A laser head's lid must keep dust away from bare optics for years, yet come off for realignment.

Measure from the middle of the housing, which is 80 × 290 mm with 3 mm corners.
- Its walls are 10 mm thick, and the inner corners have radius 9.
- Twelve M3 lid screws stand at 35 mm to either side, every 54 mm from -135 to 135 along the length.
- A round stem, 6.4 mm across, rises through the lid at 34 mm toward the front end, on the centre line. The lid's hole for it is 7.5 mm.
- Closed, the gap between lid and wall is 0.85 mm.
- It is warm inside, and nothing may give off vapour that settles on the optics.
- 300 a year.

Two leaks need closing: the joint round the rim, and the ring of air round the stem. One flat sheet does both.

I choose 1 mm silicone, which the 0.85 mm gap squeezes by 15%. It stays elastic when warm, so the lid can come off and go back on the same seal. Plain silicone gives off vapour that settles on optics, so the order must name a low-outgassing, post-cured grade. The laser cuts it without a die.

The outline matches the housing, and the rim is as wide as the walls, with the same 9 mm inner corners, so it doesn't hang over the optics. The screws pass through 3.4 mm holes.

A bridge 20 mm wide crosses the opening at the stem. Its hole is 5.8 mm, 0.6 mm smaller than the stem, so the rubber grips it and covers the gap in the lid. No wall supports the bridge from below, so nothing clamps it to the lid, and dust could creep between the two. Only the stem's grip holds it up. Each time the lid goes on, first leave the rubber about 1 mm high on the stem: the lid then pushes it down into place, and the grip keeps it against the lid round the hole.

The model, in build123d:

```python
"""Head gasket."""

from build123d import *

Y = Vector(0, 1, 0)
Z = Vector(0, 0, 1)
CUT = Mode.SUBTRACT
CLEAR = {3: 3.4, 4: 4.5, 5: 5.5, 6: 6.6, 8: 9}


def grid(*axes):
    """Every point of a pattern; each coordinate is a number or several."""
    xs, ys, zs = ([a] if isinstance(a, (int, float)) else a for a in axes)
    return [Vector(x, y, z) for x in xs for y in ys for z in zs]


def about(half, middle=0):
    return middle - half, middle + half


HEAD = (80, 290, 64)
HEAD_WALL = 10
HEAD_FLOOR = 15
HEAD_R = 9
LID_SCREWS = grid(about(35), range(-135, 136, 54), 0)
GASKET_T = 1
Q_SWITCH_AT = Vector(0, -34, HEAD_FLOOR)


def facing(points, way):
    return [Plane(p, z_dir=way).location for p in points]


def rods(points, way, d, length, mode=Mode.ADD):
    with Locations(*facing(points, way)):
        Cylinder(d / 2, length, align=(Align.CENTER, Align.CENTER, Align.MIN), mode=mode)


def holes(points, out, d, depth):
    rods(points, -out, d, depth, CUT)


def panel(us, vs, corner=0, side=1, mode=Mode.ADD):
    """A rectangle in a sketch, with one upper corner rounded: the right (side 1) or the left (side 0)."""
    with BuildSketch() as shape:
        with Locations((us[0], vs[0])):
            Rectangle(us[1] - us[0], vs[1] - vs[0], align=Align.MIN)
        if corner:
            fillet(shape.vertices().sort_by_distance((us[side], vs[1], 0))[0], corner)
    add(shape.sketch, mode=mode)


def head_slab(t):
    with BuildSketch() as plan:
        RectangleRounded(*HEAD[:2], 3)
    extrude(plan.sketch, t)


with BuildPart() as p:
    head_slab(GASKET_T)
    with BuildSketch() as rooms:
        Rectangle(HEAD[0] - 2 * HEAD_WALL, HEAD[1] - 2 * HEAD_WALL)
        panel(about(HEAD[0]), about(HEAD_WALL, Q_SWITCH_AT.Y), mode=CUT)
        fillet(rooms.vertices(), HEAD_R)
    extrude(amount=GASKET_T, mode=CUT)
    holes(LID_SCREWS, -Z, CLEAR[3], GASKET_T)
    holes([Y * Q_SWITCH_AT.Y], -Z, 5.8, GASKET_T)  # hugs the Q-switch's stem

result = p.part
```
